- Folding knife of a waiter's corkscrew: cuts foil, lifts 26 mm crown caps.
- Folded position, x/y in mm, x toward the head, y toward the back.
- Turns on a pin in a 3 mm hole at 8.7/20.4, in a slot 2.7 mm wide.
- A leaf spring bears on its tang. Its face slopes up 21° toward the head, 2.7 mm from the pin on the belly side, and runs from 3.05 mm tailward to 2.8 mm headward of the pin. It presses with 60 N and may be lifted 1 mm, to about 200 N. Its end face can serve as a stop.
- Floor of the slot: 19/21.4, 27/22.2, 36.6/22.3, 46/22.7, 54.4/22.2, 65.5/19.2, 68.8/21.5.
- A fixed 3 mm post crosses the slot at 26.6/24.
- Handle's back: 33.5/29.5, 47.8/26.9, 63.6/22.7. Nothing above y 37.
- Must stay shut, and open near 180°, by itself; 15 N at most to open.
- Wine, washing; 3,000 a year.

An edge and a cam that rubs under 200 N both need hard steel, and wine needs stainless: 420, laser-cut, hardened to about 54 HRC and ground to 2.64 mm, which leaves 0.06 mm in the slot.

The tang has two flats joined by a round end of 3.5 mm radius. Turning the blade lifts the leaf by 3.5 − 2.7 = 0.8 mm. Both flats fall away slightly, so the leaf pulls the blade against its stops. Open, a shoulder 3.2 mm from the pin meets the leaf's end. Shut, a kick at x 36.6 to 38.3 rests on the floor and keeps the edge off it.

The spine stands up to about 5 mm above the handle's back, for finger and thumb. Five shallow notches give the thumb a grip.

The hollow between tang and kick is the cap hook, and also leaves room for the post. The front is ground flat toward the edge. Ten scallops, 0.2 mm deep, are form-ground into the bevel to bite into foil.

The part in FreeCAD (millimetres):

```python
"""Blade."""

import math
import FreeCAD as App
import Part
from FreeCAD import Vector

SLOT = 2.7  # the spring, ground
TANG = SLOT - 0.06  # the blade, ground
BLADE_AT = (8.7, 20.4)
PIVOT = (2.9, 3, 4.2, 90)
TAIL_SLOPE = 21
SHOULDER = (3.2, 6.3)  # from the pin, along and across the tail
SPINE = [(16.7, 30.4), (31, 32.9), (47.8, 31.6), (61, 26.8), (66.8, 20.7)]
FILE_CUTS, FILE_FROM, FILE_PITCH, FILE_R, FILE_DEPTH = 5, 14, 1.8, 0.7, 0.25  # thumb grip on the spine, from the shoulder
PLUNGE, PLUNGE_LEAN, GRIND_LAND, GRIND_ANGLE = (38.9, 25), -10, 0.2, 13  # flat grind, on the front only
CAM_FLAT, CAM_R, CAM_RELIEF, CAM_CORNER = 2.7, 3.5, 0.25, 0.6  # the flats fall away, so the leaf holds the blade against its stops
HOOK = [(19.5, 22.1), (22.4, 23), (20.4, 24.4), (21.6, 26.9), (28, 27.9), (34.6, 24.6)]  # lifts a 26 mm crown cap
KICK = [(36.6, 22.3), (38.3, 22.4)]  # rests on the spring, and keeps the teeth off it
EDGE, EDGE_ANGLE = [(39.6, 25.3), (53.5, 23.9), SPINE[-1]], 30
TEETH, SCALLOP_R, SCALLOP = 10, 2.3, 0.2  # radius and depth of the scallops that are form-ground into the bevel
UP = Vector(0, 0, 1)


def at_blade(along, across):
    a = math.radians(TAIL_SLOPE)
    return (
        BLADE_AT[0] + along * math.cos(a) - across * math.sin(a),
        BLADE_AT[1] + along * math.sin(a) + across * math.cos(a),
    )


def heading(angle):
    return Vector(math.cos(math.radians(angle)), math.sin(math.radians(angle)), 0)


def lines(*points):
    return Part.makePolygon([Vector(*point) for point in points]).Edges


def arc(*points):
    return Part.Arc(*[Vector(*point) for point in points]).toShape()


def spline(points):
    curve = Part.BSplineCurve()
    curve.interpolate([Vector(*point) for point in points])
    return curve.toShape()


def beside(line, distance, left):
    at = line.getParameterByLength(distance)
    return line.valueAt(at) + UP.cross(line.tangentAt(at)) * left


def cutting_edge():
    return arc(*EDGE)


def scallops():
    """A frame for each scallop, on the edge: X along it, Y into the metal, and Z up the bevel."""
    edge = cutting_edge()
    frames = []
    for k in range(TEETH):
        at = edge.getParameterByLength(edge.Length * (k + 2) / (TEETH + 3))
        along = edge.tangentAt(at)
        lean = heading(EDGE_ANGLE)
        up_bevel = UP.cross(along) * lean.x + UP * lean.y
        rotation = App.Rotation(along, up_bevel.cross(along), up_bevel, "ZXY")
        frames.append(App.Placement(edge.valueAt(at) - UP * (TANG / 2), rotation))
    return frames


def cam_flats():
    """The flats of the blade's tang, for shut and for open, each with the metal on its right."""
    heel = -math.sqrt(CAM_R**2 - CAM_FLAT**2)
    return [HOOK[0], at_blade(heel, -CAM_FLAT)], [at_blade(heel, CAM_FLAT), at_blade(SHOULDER[0], CAM_FLAT - CAM_RELIEF)]


shut, opened = cam_flats()
choil = (KICK[1][0], EDGE[0][1])
shoulder = at_blade(*SHOULDER)
corners = [shut[1], *opened, choil]
spine = spline([shoulder, *SPINE])

outline = Part.Wire([
    *lines(HOOK[1], *shut),
    arc(shut[1], at_blade(-CAM_R, 0), opened[0]),
    *lines(*opened, shoulder),
    spine,
    arc(*reversed(EDGE)),
    *lines(EDGE[0], choil, KICK[1], KICK[0]),
    spline([*HOOK[1:], KICK[0]]),
])
outline.translate(Vector(0, 0, -TANG / 2))
blade = Part.Face(outline).extrude(UP * TANG)
corner_edges = [
    e for e in blade.Edges
    if any(math.dist((e.CenterOfMass.x, e.CenterOfMass.y), corner) < 0.01 for corner in corners)
]
blade = blade.makeFillet(CAM_CORNER, corner_edges)

file_cuts = [
    Part.makeCylinder(
        FILE_R, TANG, beside(spine, FILE_FROM + k * FILE_PITCH, FILE_R - FILE_DEPTH) - UP * (TANG / 2)
    )
    for k in range(FILE_CUTS)
]
pivot_hole = Part.makeCylinder(PIVOT[1] / 2, TANG, Vector(*BLADE_AT, -TANG / 2))
blade = blade.cut(file_cuts).cut(pivot_hole)

# flat grind, from the plunge to the point
plunge = Vector(*PLUNGE, GRIND_LAND - TANG / 2)
slope = heading(GRIND_ANGLE) * 15
far = plunge + heading(PLUNGE_LEAN + 90) * slope.x + UP * slope.y
grind = Part.Face(Part.makePolygon([plunge, far, plunge + UP * 5, plunge])).extrude(heading(PLUNGE_LEAN) * 32)
blade = blade.cut(grind)

# bevel of the teeth
center = cutting_edge().Curve.Center
heel = Vector(*EDGE[0], -TANG / 2)
radial = (Vector(*EDGE[0]) - center).normalize()
lean = heading(EDGE_ANGLE)
profile = [
    heel + radial * x + UP * z
    for x, z in [(-lean.x, -lean.y), (lean.x * 6, lean.y * 6), (-1, 3), (-lean.x, -lean.y)]
]
bevel = Part.Face(Part.makePolygon(profile)).revolve(center, Vector(0, 0, -1), 20)
blade = blade.cut(bevel)

for frame in scallops():
    scallop = Part.makeCylinder(SCALLOP_R, 8, Vector(0, SCALLOP - SCALLOP_R, -4))
    scallop.Placement = frame
    blade = blade.cut(scallop)

result = blade
Part.show(result)
```
